Two lamps, one red and one blue, sit on a board under the start button of a robot vacuum; this piece brings their light to the surface as a ring. The button's groove is 1.46 mm wide and 1.4 mm deep, with an outer outline of 15.7 × 20.7 mm and corners of 2.6 mm. The piece is glued into it. From it two slots of 4.06 × 1.46 mm go straight down, centred 9.6 mm to each side along the longer direction. The lamps lie under these slots, on a board 9.8 mm below the button's top. The button moves 0.25 mm and must not touch them. For a year's production, 30,000 are required.

Light has to travel up a leg and round a closed ring, so both belong in one piece, without a joint. Polycarbonate carries light, and injection moulding forms ring and legs together.

The ring is 1.4 × 1.4 mm in section and 15.6 × 20.6 mm outside. It fills the groove to the surface with 0.03 mm of play at each side, so the glue has to hold it.

Each leg starts at 4 × 1.4 mm and goes down 6.4 mm, with 0.5° of draft for release. It ends 2 mm above the board. That leaves room for the lamp and for the 0.25 mm stroke.

With a lamp under each leg, either colour enters the same ring. How evenly it glows on the far side has to be tested.

The model, in build123d:

```python
"""Light guide, centred on the button. Heights count from the floor under the robot; the button's top is at 32."""

from build123d import *

RIGHT, LEFT = SIDES = (1, -1)
DRAFT = 0.6
TOP = 32
BUTTON = (19.4, 24.4)
BUTTON_R = 4.5
GLOW_INSET, GLOW_WIDTH, GLOW_DEPTH = 1.9, 1.4, 1.4
LAMP_Y = BUTTON[1] / 2 - GLOW_INSET - GLOW_WIDTH / 2
BUTTON_BOARD_TOP = 22.2


def rect(x0, x1, y0, y1, r=0):
    with BuildSketch() as s:
        with Locations(((x0 + x1) / 2, (y0 + y1) / 2)):
            Rectangle(abs(x1 - x0), abs(y1 - y0))
        if r:
            fillet(s.vertices(), r)
    return s.sketch


def pad(x, y, length, width, r=0):
    return rect(x - length / 2, x + length / 2, y - width / 2, y + width / 2, r)


def union(sketches):
    return Sketch() + list(sketches)


def drafted(sketch, z0, z1, draft=DRAFT):
    """The solids of a sketch that is true at z0 and narrows by the draft on its way to z1."""
    solids = [Solid.extrude(Pos(0, 0, z0) * face, (0, 0, z1 - z0)) for face in sketch.faces()]
    if draft:
        neutral = Plane((0, 0, z0), z_dir=(0, 0, z1 - z0))
        solids = [s.draft([f for f in s.faces() if abs(f.normal_at().Z) < 0.5], neutral, draft) for s in solids]
    return Part(solids)


def pull(sketch, z0, z1, draft=DRAFT, mode=Mode.ADD):
    """Drafted extrusion."""
    add(drafted(sketch, z0, z1, draft), mode=mode)


def block(sketch, z0, z1, mode=Mode.ADD):
    """Straight extrusion."""
    extrude(Pos(0, 0, z0) * sketch, amount=z1 - z0, dir=(0, 0, 1), mode=mode)


def button(inset=0):
    return pad(0, 0, BUTTON[0] - 2 * inset, BUTTON[1] - 2 * inset, BUTTON_R - inset)


def glow_legs(grow=0):
    return union(pad(0, s * LAMP_Y, 4 + 2 * grow, GLOW_WIDTH + 2 * grow) for s in SIDES)


with BuildPart() as p:
    block(button(GLOW_INSET) - button(GLOW_INSET + GLOW_WIDTH), TOP - GLOW_DEPTH, TOP)
    pull(glow_legs(), TOP - GLOW_DEPTH, BUTTON_BOARD_TOP + 2, 0.5)  # down to the red and the blue lamp

result = p.part
```
